One part must turn a piston's 6 mm stroke into 3 mm of travel at two opposed jaws, pushing and pulling. Datum: stem axis, at the level 0.7 mm below the guide bush, piston up, jaws closed.

- Jaw slots lean 26.57° from the axis, closer together lower down. Square to the slant from the datum: jaw nose at 4.5 mm, a 4.6 mm wide opening to 7.46, then a T 8.2 mm wide to 10.54.
- Bush: 7.98 mm bore, bearing from 1.0 to 5.7 mm up; above it an O-ring with 7.4 mm free bore, entered from below.
- Piston: 8 mm socket, floor at 16.8 mm, M4 x 8 screw with 5.3 mm reaching in.
- A plate lies 14.5 mm below; the part descends 6 mm.
- 452 N axial pull or 493 N push, possibly all on one jaw. Greased. 3,000 a year.

Sliding flanks under load need a hard skin, so it is 16MnCr5: turned, milled, case-hardened, then ground on stem and flanks.

The head starts as a 23 mm disc and is cut to an 8 mm slab, the width of the hooks. It is 8 mm high, which leaves 0.5 mm above the plate at full stroke. Each hook is 3 mm thick, with 0.04 mm of play on each flank.

Pulling, one hook can take 452 / sin 26.57° = 1,011 N. Its web is 3.6 mm wide and 8.9 mm long on the slant, so the pull averages 31 MPa.

The 7.95 mm stem tapers at its end to 7.1 mm, which enters the O-ring without cutting it. A 7.5 mm relief under the stem gives the grinding wheel run-out. Lead-ins on the hooks help them find the slots.

The part in build123d (millimetres):

```python
"""Wedge hook. Stem and roof-shaped head, with a slanted T-hook for each jaw"""

from math import atan, cos, degrees, radians, sin, tan
from build123d import *

TAP_DRILL = {2: 1.6, 2.5: 2.05, 3: 2.5, 4: 3.3, 5: 4.2}
SINK = 0.3  # chamfer at the mouth of a hole
WIDTH = 36
HEIGHT = 38
RECESS_DEPTH = 5
SEAT_Z = HEIGHT - RECESS_DEPTH
FLOOR_Z = 19
STEM = 8
BUSH_HEAD = 3.2
CAP_THICK = 0.8
PISTON_THICK = 8
HOLLOW_DEPTH = BUSH_HEAD + CAP_THICK + 0.3
SOCKET_Z = HOLLOW_DEPTH + 2
PISTON_Z = SEAT_Z - PISTON_THICK
PISTON_STROKE = PISTON_Z - FLOOR_Z
JAW_STROKE = 3
RATIO = JAW_STROKE / PISTON_STROKE
SLANT = degrees(atan(RATIO))
HEAD_Z, HEAD_HEIGHT, HEAD_D = 14.5, 8, 23
HOOK_WIDTH, WEB_WIDTH, HOOK_ROOT = 8, 3.6, 0.5
CORE_FLANK, CLOSING_FLANK, OPENING_FLANK = 4.3, 7.5, 10.5
HOOK_LEAD, HOOK_LEAD_ANGLE = 0.8, 30
STEM_D, STEM_LENGTH = STEM - 0.05, PISTON_Z + SOCKET_Z - HEAD_Z
STEM_LEAD, STEM_LEAD_ANGLE = 1.2, 20  # its small end passes freely through the seated seal
STEM_THREAD, STEM_DRILL = 8, 9.5
RELIEF_D, RELIEF_WIDTH = 7.5, 0.8
SIDES = (1, -1)
THROUGH = 50


def sunk_hole(d, depth, sink=SINK):
    CounterSinkHole(d / 2, d / 2 + sink, depth, counter_sink_angle=90)


def tapped_hole(size, thread, drill, sink=SINK):
    sunk_hole(size, thread, sink)
    Hole(TAP_DRILL[size] / 2, drill)


def slant_plane(z):
    """Square to the hook at +x: its x runs across the flanks, its normal along them."""
    lean = radians(SLANT)
    return Plane(origin=(0, 0, z), x_dir=(cos(lean), 0, -sin(lean)), z_dir=(sin(lean), 0, cos(lean)))


def flank_x(flank, depth):
    """Where a flank lies, so far under the head's top."""
    return flank / cos(radians(SLANT)) - depth * RATIO


def band(start, end, width):
    """A rectangle from start to end along the sketch's x."""
    with Locations(((start + end) / 2, 0)):
        Rectangle(end - start, width)


lead, groove = STEM_LEAD * tan(radians(STEM_LEAD_ANGLE)), CLOSING_FLANK - CORE_FLANK
flare = radians(SLANT + HOOK_LEAD_ANGLE)
flare_plane = Plane(origin=(flank_x(CLOSING_FLANK, HOOK_LEAD), 0, -HOOK_LEAD), x_dir=(cos(flare), 0, -sin(flare)), z_dir=(sin(flare), 0, cos(flare)))
groove_ys = [side * (WEB_WIDTH + HOOK_WIDTH) / 2 for side in SIDES]
with BuildPart() as wedge:
    with BuildSketch(Plane.XZ):
        Polygon((0, -HEAD_HEIGHT), (HEAD_D / 2, -HEAD_HEIGHT), (HEAD_D / 2, 0), (RELIEF_D / 2, 0), (RELIEF_D / 2, RELIEF_WIDTH), (STEM_D / 2, RELIEF_WIDTH),
                (STEM_D / 2, STEM_LENGTH - STEM_LEAD), (STEM_D / 2 - lead, STEM_LENGTH), (0, STEM_LENGTH), align=None)
    revolve(axis=Axis.Z)
    Box(THROUGH, HOOK_WIDTH, THROUGH, mode=Mode.INTERSECT)
    with BuildPart(mode=Mode.SUBTRACT):
        with BuildSketch(slant_plane(0)):
            band(OPENING_FLANK, HEAD_D, WIDTH)
            with Locations(*[(CORE_FLANK + groove / 2, y) for y in groove_ys]):
                RectangleRounded(groove, HOOK_WIDTH, HOOK_ROOT)
        extrude(amount=THROUGH, both=True)

        # Lead-in of the closing flanks; the turned rim is that of the opening flanks
        with BuildSketch(flare_plane):
            with Locations(*[(0, y) for y in groove_ys]):
                RectangleRounded(groove / 2, HOOK_WIDTH, HOOK_ROOT, align=(Align.MAX, Align.CENTER))
        extrude(amount=2 * HOOK_LEAD, both=True)
        split(bisect_by=Plane.XY, keep=Keep.BOTTOM)
        split(bisect_by=Plane.XY.offset(-HEAD_HEIGHT), keep=Keep.TOP)
        mirror(about=Plane.YZ)
    with Locations((0, 0, STEM_LENGTH)):
        tapped_hole(4, STEM_THREAD, STEM_DRILL)

result = wedge.part
```
